Under the belly of a small quadcopter hangs a housing for its two cameras and video board. With z from the ground and the nose toward −y, the belly is flat at z = 16.3 mm and rises forward of y = −66, to z = 22.8 at y = −80.7; screws of 1.7 mm go up into it at (±8.3, −61.5) and (±8.3, −17). The front camera, a block 9.6 mm square, tilts from level to 60° down on 3 mm trunnions about the line y = −67.5, z = 15.4, must stay where it is set, and carries a rubber ring of 3 x 1 mm on each trunnion at x = ±6.75. A pocket in the belly takes the camera's top and stops it at level, and hollows beside the pocket fit over the trunnions and rings. The other camera, 7 mm square with a 5.6 mm barrel, looks down at y = −19; the board is 19 x 29 mm, centred on y = −40.5, and gives off 1.3 W. Keep everything above z = 5, for 100,000 aircraft a year.

The front camera should drop into place and then hold by friction. Its bearings are therefore slots, 3.2 mm wide and open at the top, which the belly closes when the chin is screwed on. Beside each is a 4.6 mm seat for the rubber ring. That leaves 0.8 mm for a 1 mm cord, a squeeze of a fifth.

The slot for the camera is 10 mm wide, and its slanted back edge is the stop at 60°.

The piece is an ABS moulding with 1.5 mm walls. Its sides flare by 41°, which makes room for the board and frees it from the mould. The underside is at z = 10.5. Low ledges carry the board, two ribs locate the downward camera over its 5.7 mm window, and four openings in the sides cool the board. The screw heads are sunk.

CAD program (CadQuery, mm):

```python
"""Chin."""

import math
import cadquery as cq

CASE = 1.5  # chin
DRAFT = 1
CAMERA_Y, CAMERA_Z = -67.5, 15.4
CAMERA_TILT = 60
BELLY = 16.3
NOSE_Y = -80.7
JAW_Z, JAW_END_Y = 22.8, -66  # the nose's underside slopes from here down to the belly
BIG_CLEAR = 2.0
BIG_SINK = 3.8
SINK_BOSS = 6.2
CHIN_FRONT, CHIN_BACK, CHIN_LOW, CHIN_HALF, CHIN_FLARE = -71.6, -12, 10.5, 11.3, 41
CHIN_SCREWS = [(s * 8.3, y) for s in (-1, 1) for y in (-61.5, -17)]  # clear of connector pins above the belly
CHIN_SEAT = 14.4
CHIN_VENTS = (-50, -36)
HOUSING = 9.6
TRUNNION_D, TRUNNION_END = 3, 7.6
RING_X = 6.75
RING_SEAT = 4.6
MODULE_SIDE = 7
BARREL_D = 5.6
FLOW_CAMERA_Y, VIDEO_Y, VIDEO_SIZE = -19, -40.5, (19, 29)


def tan(angle):
    return math.tan(math.radians(angle))


def box(x0, x1, y0, y1):
    x0, x1, y0, y1 = *sorted((x0, x1)), *sorted((y0, y1))
    return [(x0, y0), (x1, y0), (x1, y1), (x0, y1)]


def shifted(points, by):
    """The outline with each side moved inward; by is one distance, or one for each side."""
    sides = list(zip(points, [*points[1:], points[0]]))
    way = math.copysign(1, sum(a[0] * b[1] - b[0] * a[1] for a, b in sides))
    lines = []
    for (a, b), d in zip(sides, by if isinstance(by, list) else [by] * len(sides)):
        nx, ny = way * (a[1] - b[1]) / math.dist(a, b), way * (b[0] - a[0]) / math.dist(a, b)
        lines.append((nx, ny, nx * a[0] + ny * a[1] + d))
    return [((c * q - b * r) / (a * q - b * p), (a * r - c * p) / (a * q - b * p)) for (a, b, c), (p, q, r) in zip([lines[-1], *lines], lines)]


def loft(low, z0, high, z1):
    """A solid with flat sides between two outlines."""
    wires = [cq.Wire.makePolygon([cq.Vector(x, y, z) for x, y in points], close=True) for points, z in ((low, z0), (high, z1))]
    return cq.Workplane(obj=cq.Solid.makeLoft(wires, True))


def pad(points, z0, z1, angle=0):
    """Raises an outline from z0 to z1, narrowing by the draft (one angle, or one for each side)."""
    if not angle:
        return cq.Workplane(origin=(0, 0, z0)).polyline(points).close().extrude(z1 - z0)
    by = [abs(z1 - z0) * tan(a) for a in angle] if isinstance(angle, list) else abs(z1 - z0) * tan(angle)
    return loft(points, z0, shifted(points, by), z1)


def boss(places, z0, z1, d, angle=0):
    """Round bosses, or holes, d across at z0 and narrowing toward z1."""
    plane = cq.Workplane(origin=(0, 0, z0)).pushPoints(places)
    if not angle:
        return plane.circle(d / 2).extrude(z1 - z0)
    high = abs(z1 - z0)
    cone = cq.Solid.makeCone(d / 2, d / 2 - high * tan(angle), high, dir=cq.Vector(0, 0, z1 - z0))
    return plane.eachpoint(lambda place: cone.moved(place))


def chin_hull(wall):
    flares = [-2, -CHIN_FLARE, -35, -CHIN_FLARE]
    plan = box(-CHIN_HALF, CHIN_HALF, CHIN_FRONT, CHIN_BACK)
    inset = [wall / math.cos(math.radians(a)) + wall * tan(a) for a in flares]
    return pad(shifted(plan, inset), CHIN_LOW + wall, BELLY + 3 + bool(wall), flares)


def belly_profile():
    """The lower shell's underside and all above it, from the side."""
    return [(NOSE_Y, JAW_Z), (JAW_END_Y, BELLY), (10, BELLY), (10, 40), (NOSE_Y, 40)]


def slot_stop(z):
    """The slanted back of the camera's slot is the stop for full tilt."""
    tilt = math.radians(CAMERA_TILT)
    return CAMERA_Y + (HOUSING / 2 + (z - CAMERA_Z) * math.cos(tilt)) / math.sin(tilt)


x, floor = HOUSING / 2 + 0.2, CHIN_LOW + CASE

room = chin_hull(CASE).cut(boss(CHIN_SCREWS, BELLY + 5, CHIN_LOW, SINK_BOSS - 0.2, -0.5))
for s in (-1, 1):  # cheeks that bear the camera
    room = room.cut(pad(box(s * x, s * (TRUNNION_END + 1.4), CHIN_FRONT, CAMERA_Y + 3.6), floor, BELLY + 5, 0.6))

chin = (
    chin_hull(0)
    .cut(room)
    .cut(cq.Workplane("YZ").polyline(belly_profile()).close().extrude(25, both=True))
)

# the chin's slot for the camera
z0, z1 = CHIN_LOW - 0.5, floor + 0.1
chin = chin.cut(
    loft(box(-x, x, CHIN_FRONT - 2, slot_stop(z0)), z0, box(-x, x, CHIN_FRONT - 2, slot_stop(z1)), z1)
).cut(pad(box(-x, x, CHIN_FRONT - 2, CAMERA_Y), floor, BELLY + 5, -0.6))

# on each side a bearing, then the seat that squeezes the friction ring
for s in (-1, 1):
    for d, x0, x1 in ((TRUNNION_D + 0.2, 0, RING_X), (RING_SEAT, RING_X - 0.65, TRUNNION_END + 0.3)):
        chin = chin.cut(
            cq.Workplane("YZ", origin=(s * x0, 0, 0))
            .center(CAMERA_Y, CAMERA_Z + 3)
            .slot2D(6 + d, d, 90)
            .extrude(s * (x1 - x0))
        )

chin = chin.cut(boss(CHIN_SCREWS, CHIN_LOW, CHIN_SEAT, BIG_SINK + 0.1, DRAFT))
chin = chin.cut(boss(CHIN_SCREWS, CHIN_LOW, BELLY + 1, BIG_CLEAR))

# pocket and window of the downward camera, and ledges for the video board
side = MODULE_SIDE / 2 + 0.1
for y in (FLOW_CAMERA_Y - side - 1, FLOW_CAMERA_Y + side):
    chin = chin.union(pad(box(-3, 3, y, y + 1), floor - 0.2, floor + 2))
chin = chin.cut(boss([(0, FLOW_CAMERA_Y)], CHIN_LOW - 1, floor + 1, BARREL_D + 0.1))
for s in (-1, 1):
    y = VIDEO_Y + s * (VIDEO_SIZE[1] / 2 - 1.5)
    chin = chin.union(pad(box(-4.5, 4.5, y - 1, y + 1), floor - 0.2, floor + 0.5))
    for y in CHIN_VENTS:
        chin = chin.cut(pad(box(s * (CHIN_HALF + 0.7), s * (CHIN_HALF + 1.9), y - 4.5, y + 4.5), CHIN_LOW, BELLY))

result = chin
```
